Design the steering knuckle for one hand of a model tractor's driven wheels; 80 a year. The datum is where the upright kingpin axis crosses the wheel axis. The axle's two tongues taper to round ends of 4 mm radius about the kingpin axis, and end 14 mm above and below the datum. They stand on a barrel of 34 mm diameter, which ends 8 mm inboard. Kingpin sleeves of 4.96 mm diameter enter from above and below, with 8 mm flanges whose inner faces are 41.1 mm apart. Two flanged bearings, 12 × 21 × 5 with 1.1 mm flanges, have their outer faces 4.4 and 17.4 mm outboard. The tie rod's M2 pivot stands 10 mm inboard and 13.5 mm to the side, on a seat 20.5 mm up, and pulls with up to 64 N. The wheel carries up to 43 N, and 34 N sideways at the ground, 66 mm down. The rim leaves a radius of 34 mm, but only 13.2 mm from 11.5 mm outboard.

Bearing seat and kingpin holes must stay square to each other, so the knuckle is milled from solid 6061-T6, with both kingpin holes reamed in line.

A 25 mm boss holds the bearings by their outer rings. It leaves a 2 mm wall and clears the rim's 26.4 mm bore by 0.7 mm. It is 10.8 mm long, so the bearing flanges lie on its two faces. A web 5 mm thick joins it to two cheeks and ends 1 mm before the rim's disc.

The cheeks run from 14.2 to 20.5 mm, which clears the tongues by 0.2 mm and gives each sleeve 6.3 mm of length. The side force puts 34 × (66 + 17.4) / 34.7 = 82 N on the lower sleeve, or about 3 MPa of bearing pressure.

The steering arm is part of the upper cheek, 3.2 mm thick, so that it swings 0.3 mm above the top of the axle's barrel. At its root, 64 N gives about 25 MPa. Its M2 thread goes right through.

The part in build123d (millimetres):

```python
"""Knuckle."""

import math
from build123d import *

FORK_OUT = 14
BEARING_IN = 4.4
BEARING_OUT = 17.4
BEARING_LIP = 1.1
SEAT_R = 10.5
BOSS_R = 12.5
KNUCKLE_TOP, KNUCKLE_WEB, KNUCKLE_HALF, KINGPIN_D, ARM_UNDER = 20.5, 10.5, 7, 5, 17.3
SEAT_D = 2 * SEAT_R - 0.01
PLAY = 0.1
EYE_R = 2.8
TIE_Y = 13.5
ACKERMANN = 10
PITCH = {2: 0.4, 2.5: 0.45, 3: 0.5}
LEAD = 0.3
XP, YP, ZP = Vector(1, 0, 0), Vector(0, 1, 0), Vector(0, 0, 1)
SIDES, CUT, UPRIGHT = (1, -1), Mode.SUBTRACT, (Align.CENTER, Align.CENTER, Align.MIN)


def polar(length, angle, start=(0, 0)):
    return start[0] + length * math.cos(math.radians(angle)), start[1] + length * math.sin(math.radians(angle))


def heading(a, b):
    return math.degrees(math.atan2(b[1] - a[1], b[0] - a[0]))


def lobes(*circles, blend=0):
    """The first (u, v, radius) circle joined to each of the others by tangents; blend rounds the crotches."""
    (*a, ra), crotches = circles[0], []
    with BuildSketch() as sketch:
        for *b, rb in circles[1:]:
            way, lean = heading(a, b), math.degrees(math.acos((ra - rb) / math.dist(a, b)))
            right, left = way - lean, way + lean
            with BuildLine():
                Line(polar(ra, right, a), polar(rb, right, b))
                ThreePointArc(polar(rb, right, b), polar(rb, way, b), polar(rb, left, b))
                Line(polar(rb, left, b), polar(ra, left, a))
                ThreePointArc(polar(ra, left, a), polar(ra, way + 180, a), polar(ra, right, a))
            make_face()
        if blend:
            crotches = corners_of(sketch.sketch_local)
        if crotches:
            fillet(crotches, blend)
    return sketch.sketch


def corners_of(sketch):
    """The vertices at which two edges of a sketch don't run into each other smoothly."""
    edges = sketch.face().outer_wire().edges()
    ways = lambda v: [e.tangent_at(t) for e in edges for t in (0, 1) if (e.position_at(t) - Vector(v)).length < 1e-4]
    return [v for v in sketch.vertices() if len(w := ways(v)) == 2 and abs(w[0].dot(w[1])) < 0.999]


def prism(sketch, axis, span, mode=Mode.ADD):
    """Extrudes a (y, z) sketch along x, an (x, z) sketch along y or an (x, y) sketch along z."""
    plane, way = {"x": (Plane.YZ, XP), "y": (Plane.XZ, YP), "z": (Plane.XY, ZP)}[axis]
    extrude(sketch.moved(Location(way * min(span)) * plane.location), max(span) - min(span), dir=way, mode=mode)


def post(at, way, d, length, mode=Mode.ADD):
    with Locations(Plane(at, z_dir=way)):
        Cylinder(d / 2, length, align=UPRIGHT, mode=mode)


def hole(at, way, d, depth, lead=0):
    post(at, way, d, depth, CUT)
    if lead:
        with Locations(Plane(at, z_dir=way)):
            Cone(d / 2 + lead, d / 2, lead, align=UPRIGHT, mode=CUT)


def tapped(at, way, m, depth, blind=True):
    hole(at, way, m, depth)
    if blind:
        hole(at, way, m - PITCH[m], depth + 2 * PITCH[m])


hand = 1

inner, outer, lug_under = BEARING_IN + BEARING_LIP, BEARING_OUT - BEARING_LIP, FORK_OUT + 2 * PLAY
with BuildSketch() as web:
    Circle(BOSS_R)
    Rectangle(2 * KNUCKLE_HALF, 2 * KNUCKLE_TOP)
    fillet([v for v in web.vertices() if 1 < abs(v.Y) < BOSS_R], 3)
with BuildSketch() as cheek:
    add(lobes((0, 0, KINGPIN_D), (inner + 2, 0, KNUCKLE_HALF + 0.2)))
    with Locations((inner + 10, 0)):
        Rectangle(20, 20, mode=CUT)
with BuildPart() as part:
    prism(web.sketch, "x", (inner, KNUCKLE_WEB))
    post((inner, 0, 0), XP, 2 * BOSS_R, outer - inner)
    for s in SIDES:
        prism(cheek.sketch, "z", (s * lug_under, s * KNUCKLE_TOP))
    prism(lobes((0, 0, 3.6), (-ACKERMANN, hand * TIE_Y, EYE_R)), "z", (ARM_UNDER, KNUCKLE_TOP))
    hole((inner, 0, 0), XP, SEAT_D, outer - inner, LEAD)
    hole((outer, 0, 0), -XP, SEAT_D, 1, LEAD)
    for s in SIDES:
        hole((0, 0, s * KNUCKLE_TOP), -s * ZP, KINGPIN_D, KNUCKLE_TOP, LEAD)
    tapped((-ACKERMANN, hand * TIE_Y, KNUCKLE_TOP), -ZP, 2, KNUCKLE_TOP - ARM_UNDER, blind=False)

result = part.part
```
